This link joins the shoulder and elbow of a robot arm that carries 10 kg and whose own weight must stay low. The origin is on the shoulder axis (y); the elbow axis is parallel, at z = 600 mm.

Both reducers bolt on from the +y side, with their faces at y = -66:
- Shoulder: 125 mm pilot, fourteen places on a 92 circle, two for 10 mm dowels, the rest M10. Peak 1,500 N m.
- Elbow: 94 mm pilot, twelve places on a 66 circle, two for 8 mm dowels, the rest M8. Peak 600 N m.

The base axis also bends the link sideways, with up to 1,200 N m. Stop pins stand out to +y: 20 mm thick at x = -30, z = 111, and one with a 25 mm shank at x = -15, z = 516. Each takes up to 28 kN. Neighbouring links sweep past at y = -59. A cable bundle must run along the outer side, protected: up to 36 mm thick in its sleeve as far as z = 192, and up to 24 mm from there to z = 474, after which it swings outward. 400 a year.

Torsion and sideways bending call for a closed hollow section, and 400 a year suits a cored sand casting. I use A356 in T6. Most walls are 7 mm, but the inner wall is 10 mm at the shoulder end, where the bending is greatest.

Twelve M10 at 30 kN hold 12 × 30,000 × 0.12 × 0.046 = 1,990 N m by friction, above the 1,500 peak. They thread 24 mm into a solid boss. The elbow end is solid round its screws.

Solid pillars carry the stop pins through the hollow. The 25 mm pin's hole opens into a 30 mm recess, 20 deep, so the pin can bend there before the casting breaks. A tapped hole behind it lets a screw push it out.

The cables lie in an outside channel, 37 mm deep below the face for its lid as far as z = 437. From there its floor rises to lead them out, and 31 mm are left at z = 474, enough for the 24 mm bundle. Four 36 mm holes and two of 18 let the core out and are then plugged. The inner face stops at y = -62, 3 mm clear of the neighbours. Both reducer seats are machined in one clamping, which keeps the axes parallel.

The part in FreeCAD (millimetres):

```python
"""Upper arm."""

import math
import FreeCAD as App
import Part
from FreeCAD import Vector

UPPER_ARM = 600
DRAFT = 1.5
STOCK = 3  # on cast faces that are machined
BLEND = 3  # in the inside corners of castings
LEAD = 0.5  # lead-in chamfer
PIN_TIGHT = 0.03
PITCH = {4: 0.7, 5: 0.8, 8: 1.25, 10: 1.5}
SINK = {10: 17}


def at(x, y, z=0):
    return App.Placement(Vector(x, y, z), App.Rotation())


def right(y, x=0, z=0):
    return App.Placement(Vector(x, y, z), App.Rotation(Vector(1, 0, 0), 90))


def left(y, x=0, z=0):
    return App.Placement(Vector(x, y, z), App.Rotation(Vector(1, 0, 0), -90))


def front(x, y=0, z=0):
    return App.Placement(Vector(x, y, z), App.Rotation(Vector(1, 1, 1), 120))


def swung(plane, angle):
    """The plane, turned about its normal."""
    return plane * App.Placement(Vector(0, 0, 0), App.Rotation(Vector(0, 0, 1), angle))


def polar(r, angle):
    return r * math.cos(math.radians(angle)), r * math.sin(math.radians(angle))


def ring(circle, count, start=0):
    return [polar(circle / 2, start + 360 * k / count) for k in range(count)]


def grid(w, h):
    return [(-w / 2, -h / 2), (w / 2, -h / 2), (w / 2, h / 2), (-w / 2, h / 2)]


def box(x0, x1, y0, y1, r):
    return [(x0, y0, r), (x1, y0, r), (x1, y1, r), (x0, y1, r)]


MIDDLE = [(0, 0)]


def outline(corners, inset=0, z=0):
    """A wire through corners (x, y, radius) that run anticlockwise, moved in by inset."""
    points, arcs = [Vector(x, y, z) for x, y, _ in corners], []
    for k, p in enumerate(points):
        a = (p - points[k - 1]).normalize()
        b = (points[(k + 1) % len(points)] - p).normalize()
        side = math.copysign(1, a.cross(b).z)
        in_a, in_b = Vector(-a.y, a.x, 0), Vector(-b.y, b.x, 0)
        r = side * corners[k][2] - inset
        centre = p + (in_a + in_b) * ((inset + r) / (1 + a.dot(b)))
        arcs.append([centre - n * r for n in (in_a, (in_a + in_b).normalize(), in_b)])
    edges = []
    for k, arc in enumerate(arcs):
        edges.append(Part.LineSegment(arcs[k - 1][2], arc[0]).toShape())
        edges.append(Part.Arc(*arc).toShape())
    return Part.Wire(edges)


def prism(plane, corners, low, high):
    face = Part.Face(outline(corners, 0, low))
    return face.extrude(Vector(0, 0, high - low)).transformed(plane.toMatrix())


def rod(plane, d, low, high):
    return Part.makeCylinder(d / 2, high - low, Vector(0, 0, low)).transformed(plane.toMatrix())


def revolved(points, plane):
    """The solid that points (radius, z) sweep about the plane's normal."""
    profile = [Vector(r, 0, z) for r, z in points]
    face = Part.Face(Part.makePolygon(profile + profile[:1]))
    return face.revolve(Vector(0, 0, 0), Vector(0, 0, 1), 360).transformed(plane.toMatrix())


def seat(plane, d, depth, lead=LEAD):
    """A bored seat under its mouth."""
    mouth = [(d / 2, -lead), (d / 2 + lead + 0.2, 0.2)] if lead else [(d / 2, 0.2)]
    return revolved([(0, -depth), (d / 2, -depth), *mouth, (0, 0.2)], plane)


def groove(plane, start, stop, depth=1.5):
    """One pass of a cutter along the plane's x axis: the 90 degree notch of a zero mark."""
    slots = []
    for z in (-depth, 2):
        r = z + depth + 0.05
        a, b, c, d = Vector(start, -r, z), Vector(stop, -r, z), Vector(stop, r, z), Vector(start, r, z)
        slots.append(Part.Wire([
            Part.LineSegment(a, b).toShape(),
            Part.Arc(b, Vector(stop + r, 0, z), c).toShape(),
            Part.LineSegment(c, d).toShape(),
            Part.Arc(d, Vector(start - r, 0, z), a).toShape(),
        ]))
    return Part.makeLoft(slots, True, True).transformed(plane.toMatrix())


def drill_size(d, pitch):
    return round(d - pitch + 0.01, 1) if pitch else round(d, 1) - (0.2 if d < 13 else 0.25)


def holes(plane, spots, d, depth, pitch=0, drilled=0, sink=()):
    """Holes drilled to drilled; with a pitch they are tapped to depth, without one reamed."""
    r, core = d / 2, drill_size(d, pitch) / 2
    shank = [(0, -drilled - 0.6 * core), (core, -drilled), (core, -depth), (r, -depth)]
    mouth = [(r, -sink[1]), (sink[0] / 2, -sink[1]), (sink[0] / 2, 1)] if sink else [(r, 1)]
    return [revolved(shank + mouth + [(0, 1)], plane * at(x, y)) for x, y in spots]


def tapped(plane, spots, m, length, grip):
    """The tapped holes of a screwed joint: the plane is the face of the tapped piece, grip what lies under the heads."""
    depth = math.ceil(length - grip + 2 * PITCH[m])
    return holes(plane, spots, m, depth, PITCH[m], depth + 2 * PITCH[m])


J2_CARRIER_D, J2_GEAR_OUT = 125, 31  # size 60, 121 to 1, 600 N m
J3_CARRIER_D = 94  # size 25, 126 to 1, 245 N m
J2_DOWEL = (10, 30, 18)
J3_DOWEL = (8, 24, 14)
STOP_PIN = (20, 70, 48)
BUFFER_D = 32


def pin_holes(plane, spots, pin):
    return holes(plane, spots, pin[0] - PIN_TIGHT, pin[2] + 1, drilled=pin[2] + 3)


def port(plane, drilled, depth=10):
    """A grease port for a DIN 906 M8x1 plug."""
    return holes(plane, MIDDLE, 8, depth, 1, drilled)


J2_FACE = -35
ARM_IN = -62
J2_STOP_R, J2_STOP_ANGLE, J2_MARK_ANGLE = 115, 105, 250  # the buffer's place on the arm
ARM_PARTING, ARM_WALL, ARM_EDGE = -100, 7, 8
ARM_WAIST, HUB_OUT, ARM_OUT, KNUCKLE_OUT = -75, -122, -163, -147
ARM_SEAT = J2_FACE - J2_GEAR_OUT
ARM_FACE = [(-94, -94, 93.5), (94, -94, 93.5), (94, 58, 90), (26, 195, 120), (30, 510, 120), (58, 570, 50), (58, 658, 57.5), (-58, 658, 57.5), (-56, 190, 200), (-94, 40, 90)]
ARM_SIDE = [(HUB_OUT, -130, 2), (ARM_IN, -130, 2), (ARM_IN, 115, 60), (ARM_WAIST, 175, 60), (ARM_WAIST, 480, 60), (ARM_IN, 530, 60), (ARM_IN, 700, 2),
            (KNUCKLE_OUT, 700, 2), (KNUCKLE_OUT, 550, 80), (ARM_OUT, 480, 80), (ARM_OUT, 185, 100), (HUB_OUT, 40, 120)]
ARM_ROOT_WALL = 10  # the inner wall carries the arm into the J2 carrier, so it is thicker from under that seat to past the first core plug
ARM_ROOM_SIDE = [(-115, -130, 2), (ARM_SEAT - ARM_ROOT_WALL, -130, 2), (ARM_SEAT - ARM_ROOT_WALL, 115, 60), (ARM_WAIST - ARM_ROOT_WALL, 175, 60), (ARM_WAIST - ARM_ROOT_WALL, 280, 60),
                 (ARM_WAIST - ARM_WALL, 340, 60), (ARM_WAIST - ARM_WALL, 700, 2), (-115, 700, 2)]
ARM_ROOM_LOBE = [(17, 95, 4), (63, 95, 4), (29, 166, 4), (17, 166, 4)]  # hollows the thick place beside the channel
CHANNEL_X, CHANNEL_W, CHANNEL_FLOOR = -15, 48, -123
CHANNEL_SIDE = [(-200, 20, 2), (CHANNEL_FLOOR, 20, 2), (CHANNEL_FLOOR, 450, 100), (-152, 565, 10), (-200, 565, 2)]
HUB_RIB = [(50, 30, 10), (99, 62, 10), (84, 108, 14), (20, 160, 10)]
KNUCKLE_BOSS_D, KNUCKLE_BOSS_H, KNUCKLE_BOSS_Z = 68, 4, UPPER_ARM + 12
J3_STOP_R = 85
J3_STOP_ANGLE = 260
J3_MARK_POSE = 60
J3_PIN_SHANK, J3_PIN_IN = 25, 60  # J3's buffer sits on a soft steel pin, whose neck bends before a lug breaks; the pin is then renewed
J2_PIN_AT = left(ARM_IN) * at(*polar(J2_STOP_R, -J2_STOP_ANGLE))
J3_PIN_AT = left(ARM_IN, 0, UPPER_ARM) * at(*polar(J3_STOP_R, -J3_STOP_ANGLE))
J3_PIN_ROOM = seat(J3_PIN_AT, 30, 20, lead=0)  # the neck stands free in it
J3_PIN_JACK = holes(right(-142, J3_PIN_AT.Base.x, J3_PIN_AT.Base.z), MIDDLE, 10, 16, PITCH[10], 19, (SINK[10], 4.5))  # a screw from the channel's floor pushes a bent pin out
BUFFER_HOLES = pin_holes(J2_PIN_AT, MIDDLE, STOP_PIN) + holes(J3_PIN_AT, MIDDLE, J3_PIN_SHANK, J3_PIN_IN + 1, drilled=J3_PIN_IN + 3)
ARM_MARKS = [(swung(left(ARM_IN), -J2_MARK_ANGLE), 92, 105), (swung(left(ARM_IN, 0, UPPER_ARM), J3_MARK_POSE), 72, 85)]  # plane, start, stop
CORE_PLUG_D, HUB_PLUG_D, CUP_DEPTH = 36, 18, 7
CORE_HOLES = [*[left(ARM_WAIST, CHANNEL_X, z) for z in (240, 400)], *[right(CHANNEL_FLOOR, CHANNEL_X, z) for z in (150, 400)]]  # where the core's prints leave
HUB_CORE_HOLES = [right(HUB_OUT, 73, 11), left(ARM_IN, 30, -67)]
GREASE_ROOMS = [(0, 52, 51), (UPPER_ARM, 42, 74)]  # z, diameter, depth
LID_T = 3
LID_Y = ARM_OUT + LID_T
J2_CIRCLE, J3_CIRCLE = ring(92, 14), ring(66, 12)  # two opposite places on each take dowels
J2_DOWEL_HOLES = pin_holes(left(ARM_SEAT), J2_CIRCLE[::7], J2_DOWEL)
J3_DOWEL_HOLES = pin_holes(left(ARM_SEAT, 0, UPPER_ARM), J3_CIRCLE[::6], J3_DOWEL)
J2_CARRIER_SCREWS = tapped(left(ARM_SEAT), [s for k, s in enumerate(J2_CIRCLE) if k % 7], 10, 70, 46)
J3_CARRIER_SCREWS = tapped(left(ARM_SEAT, 0, UPPER_ARM), [s for k, s in enumerate(J3_CIRCLE) if k % 6], 8, 60, 41)
LID_SCREWS = tapped(right(LID_Y, CHANNEL_X, 325), grid(60, 226), 5, 12, LID_T)
ARM_EARTH_SCREW = holes(right(CHANNEL_FLOOR, CHANNEL_X + 13, 275), MIDDLE, 4, 10, PITCH[4], 12)
ARM_PORTS = port(right(KNUCKLE_OUT - KNUCKLE_BOSS_H, 0, UPPER_ARM), 16 + KNUCKLE_BOSS_H) + port(right(HUB_OUT, 73, -21), 12)  # J3 grease, vent of the hollow
HUB_PORT = holes(right(HUB_OUT), MIDDLE, 16, 14, 1.5, 17)  # J2 grease, for a DIN 906 M16x1.5 plug
ARM_CUTS = [
    seat(left(ARM_IN), J2_CARRIER_D, ARM_IN - ARM_SEAT),
    seat(left(ARM_IN, 0, UPPER_ARM), J3_CARRIER_D, ARM_IN - ARM_SEAT),
    prism(right(LID_Y), box(-75, 55, 160, 505, 10), 0, LID_T + 1),
    *[seat(plane, CORE_PLUG_D, ARM_ROOT_WALL + 2) for plane in CORE_HOLES],
    *[seat(plane, HUB_PLUG_D, CUP_DEPTH + 3) for plane in HUB_CORE_HOLES],
    *J2_DOWEL_HOLES, *J3_DOWEL_HOLES, J3_PIN_ROOM, *BUFFER_HOLES, *[groove(*mark) for mark in ARM_MARKS],
]
ARM_TAPS = [*J2_CARRIER_SCREWS, *J3_CARRIER_SCREWS, *LID_SCREWS, *ARM_EARTH_SCREW, *J3_PIN_JACK]


def round_end(shape, z, edge):
    return shape.makeFillet(edge, [e for e in shape.Edges if abs(e.CenterOfMass.z - z) < 0.01])


def slab(plane, corners, *depths, inset=0, edge=0, draft=DRAFT):
    """A drafted extrusion from the plane to each depth, with its far edges rounded."""
    block = None
    for depth in depths:
        far = inset + abs(depth) * math.tan(math.radians(draft))
        half = Part.makeLoft([outline(corners, inset), outline(corners, far, depth)], True, True)
        if edge:
            half = round_end(half, depth, edge)
        block = block.fuse(half) if block else half
    return block.transformed(plane.toMatrix())


def boss(plane, d, depth, edge, draft=DRAFT):
    """A drafted round boss on the plane, with its far edge rounded."""
    cone = Part.makeCone(d / 2, d / 2 - depth * math.tan(math.radians(draft)), depth)
    return round_end(cone, depth, edge).transformed(plane.toMatrix())


def blended(body, piece, r):
    """The body with the piece added and the corner between them filled."""
    joined = body.fuse(piece).removeSplitter()
    seam = []
    for e in joined.Edges:
        middle = Part.Vertex(e.valueAt((e.FirstParameter + e.LastParameter) / 2))
        if all(middle.distToShape(s)[0] < 0.001 for s in (piece, body)):
            seam.append(e)
    return joined.makeFillet(r, seam)


def is_flank(face):
    u0, u1, v0, v1 = face.ParameterRange
    return abs(face.normalAt((u0 + u1) / 2, (v0 + v1) / 2).y) < 0.1


def arm_body(side, inset, edge):
    body = slab(right(ARM_PARTING), ARM_FACE, 70, -45, inset=inset)
    body = body.common(prism(front(0), side, -150, 150))
    flanks = [e for f in body.Faces if is_flank(f) for e in f.Edges]
    return body.makeFillet(edge, [e for e in flanks if sum(e.isSame(other) for other in flanks) == 1])


room = arm_body(ARM_ROOM_SIDE, ARM_WALL, BLEND)
room = room.cut(rod(right(0), 116, 0, 200))  # boss for the J2 carrier's screws
room = room.cut(rod(right(0, 0, UPPER_ARM), 160, 0, 200))  # solid knuckle
room = room.fuse(slab(right(ARM_PARTING), ARM_ROOM_LOBE, 30, edge=BLEND)).removeSplitter()
for plane in (J2_PIN_AT, J3_PIN_AT):
    room = room.cut(rod(plane, BUFFER_D + 8, -100, 0))  # pillars for the stop pins
core_necks = [rod(plane, CORE_PLUG_D - 2 * STOCK, -15, 1) for plane in CORE_HOLES]
core_necks += [rod(plane, HUB_PLUG_D - STOCK, -15, 1) for plane in HUB_CORE_HOLES]
room = room.multiFuse(core_necks).removeSplitter()

channel = slab(right(-170, CHANNEL_X), box(-CHANNEL_W / 2, CHANNEL_W / 2, 0, 580, 10), -60, draft=3)
channel = channel.common(prism(front(0), CHANNEL_SIDE, -100, 100))

arm = arm_body(ARM_SIDE, 0, ARM_EDGE)
arm = blended(arm, slab(right(ARM_PARTING), HUB_RIB, 5, -24, edge=4), BLEND)
arm = blended(arm, boss(right(KNUCKLE_OUT + 1, 0, KNUCKLE_BOSS_Z), KNUCKLE_BOSS_D, KNUCKLE_BOSS_H + 1, 2), 1.5)
rise = ARM_IN - ARM_PARTING
arm = arm.multiFuse([boss(plane * at(0, 0, -rise), BUFFER_D + 10, rise, 3) for plane in (J2_PIN_AT, J3_PIN_AT)]).removeSplitter()
noses = [slab(plane * at(0, 0, -rise), box(start - 14, stop - 1, -7, 7, 3), rise, -4, edge=1.5) for plane, start, stop in ARM_MARKS]  # noses for the zero marks
arm = arm.multiFuse(noses).removeSplitter()
arm = arm.cut(channel).removeSplitter()

grease_rooms = [boss(right(ARM_IN + 1, 0, z), d, depth, 5, draft=3) for z, d, depth in GREASE_ROOMS]
arm = arm.cut([room, *grease_rooms]).removeSplitter()
arm = arm.cut([*ARM_CUTS, *ARM_TAPS, *ARM_PORTS, *HUB_PORT]).removeSplitter()

result = arm
Part.show(result)
```
